A desk robot needs the front half of its rounded upper body. The shell hides the frame, carries a chest lamp and is gripped when the 1.4 kg robot is lifted. From the table (z) and the neck axis (x = y = 0, front −y), in mm:

- It meets the rear shell in the plane y = 0 and the belly at z 65, where the outline is 85 half wide and 79.5 deep.
- Six 2.5 mm screws come from behind through frame spacers that end at y −20: (±76, 80), (±73.5, 112), (±56, 161.5) in x, z.
- Neck opening: 77 diameter, at z 181.
- Arm bearings, 16 diameter, pass out at x ±76.6, z 148, on axes rising 22° outward.
- Lamp: 50.8 diameter, centre z 125; three 2 mm screws on radius 32, one straight below the centre and one each side, 25° above level; seats at y −62.
- Warm air must escape near the top.
- Make 20,000 a year, for indoor use.

The shell has to close over a neck and arms that are already fitted, so each of those openings is cut half into it, at the parting. That also lets it draw straight forward from the mould. I choose ABS, injection moulded, 2.4 mm thick, with 1.5° of draft at the parting.

Along the parting the inner part of the wall, 1.1 mm thick, runs on for 2 mm as a tongue into the rear shell, so a grip can't press the rear shell's edge in past this one. Nothing backs the tongue from inside: where a grip presses this shell in, its edge relies on the screw bosses and their ribs. Six long bosses reach back to the frame's spacers, and a 1 mm rib ties each to the wall.

A round collar backs the lamp opening, whose bore leaves a few tenths of a millimetre around the lens, and three bosses take its screws. Five slots about 1.2 mm high, high on the chest, let warm air out. The neck opening's edge is bevelled at 25° to make room for a nodding chin.

CAD program (build123d, mm):

```python
"""Front body shell."""

import math
from functools import cache
from build123d import *

DRAFT = 0.6  # ribs, bosses and bores
SKIN_DRAFT = 1.5  # shells, at their parting
WALL = 2.4
LIP, SEAM = 2.0, 0.3  # height of the tongue between two shells; width of the belly seam
LARGE, SMALL = 2.5, 2.0  # thread-forming screws
BODY_ROWS = [(27, 7, 7, 6, 2.3), (27.7, 19, 21.5, 17, 2.45), (29.2, 31, 37.5, 28, 2.65), (32, 43, 52, 37.5, 2.85), (37.2, 56, 64, 47.5, 2.9),
             (45, 68.5, 72.5, 58, 2.9), (54, 78, 77, 66, 2.7), (65, 85, 79.5, 71.5, 2.45), (82, 87.5, 81.5, 73.5, 2.4),
             (100, 87, 80.5, 73.5, 2.4), (116, 85.2, 78.8, 72, 2.4), (132, 81.9, 75.8, 69.4, 2.35), (148, 76.6, 71, 65.2, 2.3),
             (161, 70, 65.2, 60.5, 2.2), (171, 61.8, 58.5, 55.3, 2.1), (178, 52.5, 51, 49.3, 2.05), (182, 43.5, 43.2, 42.7, 2), (184, 33, 33, 33, 2)]
BELLY_SEAM_Z, NECK_OPENING = 65, 77
NECK_RIM_Z, NECK_BEVEL = 181.3, 25  # the opening's edge is bevelled under the chin
CHEST_VENT, VENT_Z, VENT_SLOT, VENT_PITCH = (34, 41, 43, 42, 38), 168.5, 1.2, 3  # widths, from below
CHEST_LINES = [[(57, 64), (60.5, 96), (58.8, 125), (48.5, 150)], [(52, 181), (48.5, 178), (42, 173)]]  # x, z
LINE_WIDTH, LINE_DEPTH = 0.6, 0.3
CHASSIS_Y = -12
CHASSIS_T = 2
SHELL_SCREWS = [(side * x, z) for side in (-1, 1) for x, z in ((76, 80), (73.5, 112), (56, 161.5))]
SHELL_SPACER = 6
SHOULDER_X, SHOULDER_Z, SHOULDER_RISE = 76.6, 148, 22
BUSH_D = 16
NECK_Z = 166.5
ORB_Z = 125
ORB_D = 50.8
ORB_Y = -63.5
ORB_RIM = 10.5
ORB_LEAN = 11
ORB_FLANGE = 1.5
ORB_SCREW_R = 32
ORB_SCREW_ANGLES = (90, 205, 335)
X, Y, Z = Vector(1, 0, 0), Vector(0, 1, 0), Vector(0, 0, 1)
SIDES = (1, -1)  # the robot's left, its right
CUT = Mode.SUBTRACT
KEEP = Mode.INTERSECT


def tan(angle):
    return math.tan(math.radians(angle))


def polar(radius, angle):
    return radius * math.cos(math.radians(angle)), radius * math.sin(math.radians(angle))


def across(y):
    """The sketch plane at y: its x is X, its y is Z, and it looks forward."""
    return Plane.XZ.offset(-y)


def sketch(points, plane=Plane.XY):
    """A face through corners (x, y); (x, y, x, y) is an arc through the first pair to the second."""
    edges, here = [], points[0]
    for point in [*points[1:], points[0]]:
        edges.append(Edge.make_three_point_arc(here, point[:2], point[2:]) if len(point) == 4 else Edge.make_line(here, point))
        here = point[-2:]
    return plane * Face(Wire(edges))


def half_section(*points):
    """Radius and z of a round piece, to be revolved about Z."""
    return sketch(points, Plane.XZ)


def both_sides(points):
    return [*points, *((-x, y) for x, y in reversed(points))]


def block(x0, x1, y0, y1, z0, z1):
    return Solid.make_box(abs(x1 - x0), abs(y1 - y0), abs(z1 - z0), Plane((min(x0, x1), min(y0, y1), min(z0, z1))))


def rod(at, way, d, length, draft=0.0):
    """A round post or bore, d across where it starts, that widens by its draft."""
    plane = Plane(at, z_dir=way)
    return Solid.make_cone(d / 2, d / 2 + length * tan(draft), length, plane) if draft else Solid.make_cylinder(d / 2, length, plane)


def rib(plane, x0, x1, y0, y1, length, draft=DRAFT):
    """A rib or pocket that starts as this rectangle and widens by its draft along the plane's normal."""
    grow, wide, high = length * tan(draft), abs(x1 - x0), abs(y1 - y0)
    corner = Plane(plane.from_local_coords((min(x0, x1), max(y0, y1), 0)), x_dir=plane.x_dir, z_dir=-plane.y_dir)
    return Solid.make_wedge(wide, length, high, -grow, -grow, wide + grow, high + grow, corner)


def pilot(mouth, way, depth, screw=LARGE):
    """The moulded hole for a thread-forming screw."""
    return rod(mouth, way, 0.8 * screw + 0.05, depth, -DRAFT)


def boss(tip, way, length, screw=LARGE):
    """A screw boss from its tip toward its root, cored as deep as its pin can be."""
    return rod(tip, way, 2.2 * screw, length, DRAFT).cut(pilot(tip, way, min(length, 7 * screw), screw))


def stadium(plane, wide, high, length, draft=0.0):
    """A slot with round ends, along the plane's normal."""
    def rim(grow, z):
        x, r = (wide - high) / 2, high / 2 + grow
        return sketch([(-x, r), (-x - r, 0, -x, -r), (x, -r), (x + r, 0, x, r), (0, r)], plane.offset(z)).clean().outer_wire()
    return Solid.make_loft([rim(0, 0), rim(length * tan(draft), length)], ruled=True) if draft else Solid.extrude(Face(rim(0, 0)), plane.z_dir * length)


def arch(half, rise, fullness, foot=0.0, draft=0.0):
    """Half an oval from (half, foot) over (0, rise) to (-half, foot), whose sides lean in by the draft."""
    high, lean = rise - foot, tan(draft)
    points = []
    for k in range(13):
        c, s = polar(1, 15 * k)
        r = (abs(c) ** fullness + abs(s) ** fullness) ** (-1 / fullness)
        points.append(Vector((half - lean * abs(high) * r * s) * r * c, foot + high * r * s))
    step = high * math.pi / 12
    return Edge.make_spline(points, [Vector(-lean * abs(step), step), Vector(-lean * abs(step), -step)], parameters=list(range(13)), scale=False)


def inset(rows, wall):
    """Rows (station, three sizes, ...) moved inward, square to the skin."""
    moved = []
    for k, row in enumerate(rows):
        before, after = rows[max(k - 1, 0)], rows[min(k + 1, len(rows) - 1)]
        slopes = [math.atan2(after[i] - before[i], after[0] - before[0]) for i in (1, 2, 3)]
        moved.append((row[0] + wall * sum(map(math.sin, slopes)) / 3, *(row[i + 1] - wall * math.cos(a) for i, a in enumerate(slopes)), *row[4:]))
    return moved


@cache
def body_skin(wall=0.0, half=0):
    """The body, less a wall. half: -1 its front, 1 its back, each reaching a little past the parting."""
    sections = []
    for z, wide, front, back, fullness in inset(BODY_ROWS, wall):
        if half:
            foot = -half * (LIP + 0.5 + wall / 4)
            edges = [arch(wide, back if half > 0 else -front, fullness, foot, SKIN_DRAFT), Edge.make_line((-wide, foot), (wide, foot))]
        else:
            edges = [arch(wide, rise, fullness, 0, SKIN_DRAFT) for rise in (-front, back)]
        sections.append(Pos(0, 0, z) * Wire(edges))
    return Solid.make_loft(sections)


def under(skin, half, features):
    """Bosses and ribs, ended inside the wall of a half shell."""
    return Compound(features).cut(block(-200, 200, 0.1 * half, 200 * half, -200, 400).cut(skin))


def rim_of(skin, plane):
    """The skin's section in a plane."""
    return max(skin.intersect(Face.make_rect(600, 600, plane)).faces(), key=lambda face: face.area)


def mirrored(side):
    return Rot(0, 0, 0 if side > 0 else 180)


def shoulder_place(side):
    c, s = polar(1, SHOULDER_RISE)
    return mirrored(side) * Location(Plane((SHOULDER_X, 0, SHOULDER_Z), x_dir=(-s, 0, c), z_dir=(c, 0, s)))


ORB = Location(Plane((0, ORB_Y, ORB_Z), x_dir=X, z_dir=Y))


def body_notches():
    """The openings for neck and shoulders, half in each shell."""
    r = NECK_OPENING / 2
    neck = half_section((0, NECK_Z), (r, NECK_Z), (r, NECK_RIM_Z), (r + 10, NECK_RIM_Z + 10 * tan(NECK_BEVEL)), (0, NECK_RIM_Z + 10))
    return [Solid.revolve(neck, 360, Axis.Z).rotate(Axis.Z, 45), *(shoulder_place(side) * rod((0, 0, -8), Z, BUSH_D + 1, 12) for side in SIDES)]


def above_belly(half, past=0.0):
    """The room of one body shell; its lower edge rises by the draft."""
    low = BELLY_SEAM_Z + SEAM / 2
    return Solid.extrude(sketch([(-half * past, low - past * tan(DRAFT)), (half * 100, low + 100 * tan(DRAFT)), (half * 100, 200), (-half * past, 200)], Plane.YZ.offset(-100)), X * 200)


def shell_ties(tip, half):
    """Ribs that tie the screw bosses to the wall."""
    ties = []
    for x, z in SHELL_SCREWS:
        out = Vector(x, 0, max(z - 110, 0)).normalized()
        ties.append(rib(Plane((x, tip, z), x_dir=out, z_dir=Y * half), 2, 16, -0.5, 0.5, 45))
    return ties


def chest_lines():
    bands = []
    for line in CHEST_LINES:
        for side in SIDES:
            path = Edge.make_spline([Vector(side * x, z) for x, z in line])
            a, b = (Edge.make_spline([path @ t + (path % t).rotate(Axis.Z, turn) * LINE_WIDTH / 2 for t in (0, 0.25, 0.5, 0.75, 1)]) for turn in (-90, 90))
            band = Face(Wire([a, Edge.make_line(a @ 1, b @ 1), b, Edge.make_line(b @ 0, a @ 0)]))
            bands.append(Solid.extrude(across(-4) * band, Y * -90))
    return Compound(bands).cut(body_skin(LINE_DEPTH, -1))


def orb_opening():
    bevel = Pos(0, 0, -ORB_RIM) * Rot(-ORB_LEAN, 0, 45) * rod((0, 0, 2), -Z, ORB_D - 3.6, 8, 45)
    return [ORB * rod((0, 0, 1), -Z, ORB_D + 0.4, 30, DRAFT), ORB * bevel, ORB * rod((0, 0, -0.9), Z, ORB_D, 1, 45)]


def chest_vent():
    """Warm air leaves here."""
    return [stadium(Plane((0, -45, VENT_Z + (k - 2) * VENT_PITCH), x_dir=X, z_dir=-Y), wide - 0.4, VENT_SLOT - 0.3, 25, DRAFT) for k, wide in enumerate(CHEST_VENT)]


tip = CHASSIS_Y - CHASSIS_T - SHELL_SPACER
with BuildPart() as shell:
    add(body_skin(0, -1))
    add(body_skin(WALL, -1), mode=CUT)
    add(under(body_skin(WALL / 2, -1), -1, [*(boss((x, tip, z), -Y, 45) for x, z in SHELL_SCREWS),
                                             *(ORB * boss((*polar(ORB_SCREW_R, a), ORB_FLANGE), -Z, 25, SMALL) for a in ORB_SCREW_ANGLES),
                                             ORB * rod((0, 0, 0), -Z, ORB_D + 3.2, 25, DRAFT)]))
    add(under(body_skin(WALL / 3, -1), -1, shell_ties(tip - 1, -1)))
    add(above_belly(-1, LIP), mode=KEEP)
    # the inner half of the wall stays as a tongue into the rear shell
    extrude(sketch(both_sides([(99, 0), (99, 200)]), across(0)).cut(rim_of(body_skin(WALL - 1.1, -1), across(0))), LIP + 1, dir=Y, mode=CUT)
    add([*body_notches(), *chest_vent()], mode=CUT)
    for cutter in orb_opening():
        add(cutter, mode=CUT)
    add(chest_lines(), mode=CUT)

result = shell.part
```
